On a small motor's commutator, three copper segments lie round a plastic barrel and form a track 4.3 mm across; at one end they turn outward with a 0.25 mm bend radius. This ring slides on from the free end and must hold all three down at 3,900 rpm without glue. It rests on the turned-out ends, and the brushes begin 1.15 mm from there, with 0.1 mm of rotor shift toward them. A ceramic ring with a 6.6 mm bore, 0.7 mm thick, is centred round it and soldered to the copper. The motor maker needs 100,000 rings a year.

The ring has to insulate the segments from each other and stretch a little as it goes on. Moulded PA6 does both. Its bore is 4.25 mm, 0.05 mm tight over the copper, which is a stretch of 0.05 / 4.25 = 1.2%. How much of that grip remains after creep and soldering heat is to be tested.

It is 0.8 mm thick, so the brushes stay 0.25 mm clear even with the rotor shifted. A 0.25 mm chamfer on the bore's lower edge clears the bend of the segments and lets the ring sit flat on them.

The outside is 6 mm, which centres the ceramic ring with 0.3 mm all round. A gate stub of up to 0.5 mm would foul that gap. One side therefore has a flat 0.25 mm deep, and the gate sits there with 0.55 mm to the ceramic. The wall behind the flat is still 0.6 mm.

The model, in CadQuery:

```python
"""Commutator ring."""

import cadquery as cq

BARREL_D = 3.8
SEGMENT_T = 0.25
COMMUTATOR_D = BARREL_D + 2 * SEGMENT_T
CLAMP_D, CLAMP_T, CLAMP_TIGHT = 6, 0.8, 0.05  # the ring squeezes the segments onto the barrel, and centres the varistor
GATE_FLAT = 0.25  # sinks the ring's gate, so that a stub of 0.5 clears the varistor

ring = (
    cq.Workplane("XY")
    .circle(CLAMP_D / 2)
    .circle((COMMUTATOR_D - CLAMP_TIGHT) / 2)
    .extrude(CLAMP_T)
    .faces("<Z")
    .edges(cq.selectors.RadiusNthSelector(0))
    .chamfer(SEGMENT_T)
)
gate = (
    cq.Workplane("YZ")
    .workplane(offset=CLAMP_D / 2 - GATE_FLAT)
    .rect(CLAMP_D, 4 * CLAMP_T)
    .extrude(2 * GATE_FLAT)
)
ring = ring.cut(gate)

result = ring
```
